Needed: the arm that carries a rear motor of a small quadcopter, 600 a year, left and right together.

Datum: craft's centreline (x outward), and midway between front and rear motor lines (y rearward); mm.
- Motor axis (67.5, 53.5), four M2 screws on a 9 circle. Below the motor's face a shaft clip 4 across turns.
- The body end is clamped in a 3 gap between plates. M2 screws are possible at (15.5, −5.5), (11, 0.5) and (3.5, −15).
- Washers 5 across occupy the gap at (10, −11.5) and (10, −31.5).
- The other rear arm comes up to x = 0.
- The propeller, 101.6 across, blows down over the arm.
- The motor pulls up with 4 N. A bad landing pushes up with 45 N at the motor's axis.
- Low mass matters.

From motor to clamp this arm is nearly 80 mm long, so bending settles both metal and thickness. At the end of the 7 mm waist, 64 mm from the motor, 45 N gives 45 × 64 / 10.5 = 274 MPa. That suits 7075-T6, which yields near 500 MPa. A 2 mm sheet would see about 617 MPa, so the arm is routed from 3 mm sheet, the full height of the gap.

The first two screws lie side by side across the arm and resist little tipping. The root therefore runs forward to the third screw, about 15 mm further along. To get there it passes between the washers and the centreline, with 0.3 mm to spare at x = 7.2. Its inner edge butts on the other arm from y = −2 to −18.5 and keeps the pair in line.

The motor's pad is 14.4 mm wide, with a 4.5 mm relief for the clip. Root holes are 2.1 mm, for little play.

The model, in build123d:

```python
"""Rear arm, drawn for the left side; the right one is the same piece turned over.

Origin on the motor's axis, at the arm's underside; x runs along the arm toward the body, z up."""

from math import cos, radians, sin
from build123d import *

M2_CLEAR = 2.2
M2_CLOSE = 2.1
ARM_T = 3.0
REAR_MOTOR = (67.5, 53.5)
REAR_SWEEP = 45.0
REAR_HEADING = 180 + REAR_SWEEP
REAR_POST = (11.0, 0.5)
REAR_NUT = (15.5, -5.5)
INNER_NUT = (3.5, -15.0)  # the rear arm's third screw
ARM_W, PAD_W, PAD_L, ARM_NECK, ARM_POINT, ARM_POINT_R = 7.0, 14.4, 13.0, 15.0, 17.0, 2.0
MOTOR_CIRCLE, MOTOR_RELIEF = 9.0, 4.5  # the 1404 motor mount, four M2 on a 9 mm circle; the shaft's clip turns in the relief
REAR_WAIST_END = 64.0
REAR_ROOT = [(18.8, -2, 4), (18.8, -8.6, 2.5), (7.2, -8.6, 2.5), (7.2, -18.5, 3), (0, -18.5, 1), (0, -2, 1), (7, 3.6, 2.5), (12, 3.6, 2)]


def pairs(*points):
    """Each point, and its twin at -x."""
    return [(side * x, y) for x, y in points for side in (1, -1)]


def outline(corners):
    """A face from corners (x, y, radius)."""
    with BuildLine(mode=Mode.PRIVATE) as line:
        FilletPolyline(*[c[:2] for c in corners], radius=[c[2] for c in corners], close=True)
    face = Face(line.wire())
    return face if face.normal_at().Z > 0 else -face


def on_arm(motor, heading, x, y):
    """A point of the plan, in an arm's own coordinates."""
    p = Vector(x - motor[0], y - motor[1]).rotate(Axis.Z, -heading)
    return p.X, p.Y


MOTOR_HOLES = pairs(*[(MOTOR_CIRCLE / 2 * cos(radians(45)), way * MOTOR_CIRCLE / 2 * sin(radians(45))) for way in (-1, 1)])
motor = REAR_MOTOR
heading = REAR_HEADING
waist_end = REAR_WAIST_END
root = REAR_ROOT
root_holes = (REAR_NUT, REAR_POST, INNER_NUT)

side = [(-PAD_L / 2, PAD_W / 2, 4), (PAD_L / 2, PAD_W / 2, 4), (ARM_NECK, ARM_W / 2, 12), (waist_end, ARM_W / 2, 8)]
corners = [(-ARM_POINT, 0, ARM_POINT_R), *[(x, -y, r) for x, y, r in side]]
ends = [(*on_arm(motor, heading, x, y), r) for x, y, r in root]
corners += (ends if ends[0][1] < ends[-1][1] else ends[::-1]) + side[::-1]
with BuildPart() as part:
    with BuildSketch():
        add(outline(corners))
    extrude(amount=ARM_T)
    Hole(MOTOR_RELIEF / 2)
    with Locations(*MOTOR_HOLES):
        Hole(M2_CLEAR / 2)
    with Locations(*[on_arm(motor, heading, *p) for p in root_holes]):
        Hole(M2_CLOSE / 2)

result = part.part
```
